- Job: the end stop for a battery that slides forward into a robot's base from behind. A foam pad on the rear door keeps the battery pressed against it.
- Battery: 160 wide, 122 high, 8.8 kg, standing on the chassis plate.
- Straps: the battery slides through two, each 40 wide and screwed to the chassis, with their middles 62 and 212 behind the datum. They leave it 1 above and on each side.
- Datum: the middle of the battery's lower front edge.
- Chassis: flat steel, with M5 threads 16 ahead of the datum and 40 to each side.
- Room: a bulkhead's foot begins 39 ahead.
- Load: 100 N forward, for a robot carried nose down, anywhere on the contact face.
- Dry, indoors. 1,500 a year.

A plain angle does this job: one laser-cut blank of 3.04 mm DC01 with a single bend, then zinc plated. The foot points forward, away from the battery, so both screws stay in reach and nothing lies under the pack. It is 24 mm long and stays clear of the bulkhead.

The upright is 104 mm wide and 40 mm high, a third of the battery's height. With 100 N at its top edge, the root sees about 100 × 37 = 3.7 N m. Its section modulus is 104 × 3.04² / 6 = 160 mm³, so the stress is 23 MPa. The steel has ample reserve. Nose down, the battery's weight acts 61 mm above the chassis, 21 mm above the stop's top edge, so it is the straps that keep it from tipping over the stop.

The inside bend radius equals the sheet thickness. Two 5.5 mm holes take the M5 screws and leave some play for setting the stop square.

CAD program (build123d, mm):

```python
"""Battery stop."""

from functools import cache
from math import radians, tan
from build123d import *

DRAFT = 1
DECK = 3.04
CLEAR = {3: 3.4, 4: 4.5, 5: 5.5, 6: 6.6, 8: 9}  # clearance holes, ISO 273 medium
BULKHEAD_Y = 188
SHELL_STANDOFF = 20
POWER_PANEL_Y = BULKHEAD_Y - SHELL_STANDOFF
BATTERY = (160, 270, 122)
BATTERY_PAD = (80, 60, 7)
PAD_SQUEEZE = 2
SIDES = (1, -1)


def peg(plane, d, length, start=0, draft=DRAFT):
    """A round that widens by its draft along the plane's z."""
    at = plane.offset(start)
    return Solid.make_cone(d / 2, d / 2 + length * tan(radians(draft)), length, at) if draft else Solid.make_cylinder(d / 2, length, at)


def folded(path, t, radius):
    """The section of a bent sheet about the middle line through these corners."""
    points = [Vector(*p) for p in path]
    ways = [(b - a).normalized() for a, b in zip(points, points[1:])]
    turns = list(zip([ways[0], *ways], [*ways, ways[-1]]))
    shifts = [Vector(0, 0, 1).cross(a + b) * (t / 2 / (1 + a.dot(b))) for a, b in turns]
    with BuildSketch() as section:
        with BuildLine():
            Polyline(*[p + s for p, s in zip(points, shifts)], *[p - s for p, s in zip(points, shifts)][::-1], close=True)
        make_face()
        for p, s, (a, b) in list(zip(points, shifts, turns))[1:-1]:
            inward = s if a.cross(b).Z > 0 else -s
            fillet(section.vertices().sort_by_distance(p + inward)[0], radius)
            fillet(section.vertices().sort_by_distance(p - inward)[0], radius + t)
    return section.sketch


def holes(plane, spots, d, depth=60):
    """Round holes square to a plane, reaching the depth to each side of it."""
    return [peg(plane.shift_origin(plane.from_local_coords(spot)), d, 2 * depth, -depth, 0) for spot in spots]


def mirrored(*spots):
    return [(s * x, y) for x, y in spots for s in SIDES]


BATTERY_FRONT_Y = POWER_PANEL_Y - BATTERY_PAD[2] + PAD_SQUEEZE - BATTERY[1]
STOP_SCREWS = mirrored((40, BATTERY_FRONT_Y - 16))


def pierced(*groups):
    """Holes through a flat plate: diameter and spots. A whole-number metric size is a thread."""
    return [hole for d, spots in groups for hole in holes(Plane.XY, spots, d)]


@cache
def make_battery_stop():
    """The rear door's foam pad presses the battery against it. The middle of the battery's lower front edge is at (0, -107, 0), and forward is -y."""
    y = BATTERY_FRONT_Y - DECK / 2
    with BuildPart() as stop:
        extrude(Plane.YZ * folded([(STOP_SCREWS[0][1] - 8, DECK / 2), (y, DECK / 2), (y, 40)], DECK, DECK), STOP_SCREWS[0][0] + 12, both=True)
        add(pierced((CLEAR[5], STOP_SCREWS)), mode=Mode.SUBTRACT)
    return stop.part


result = make_battery_stop()
```
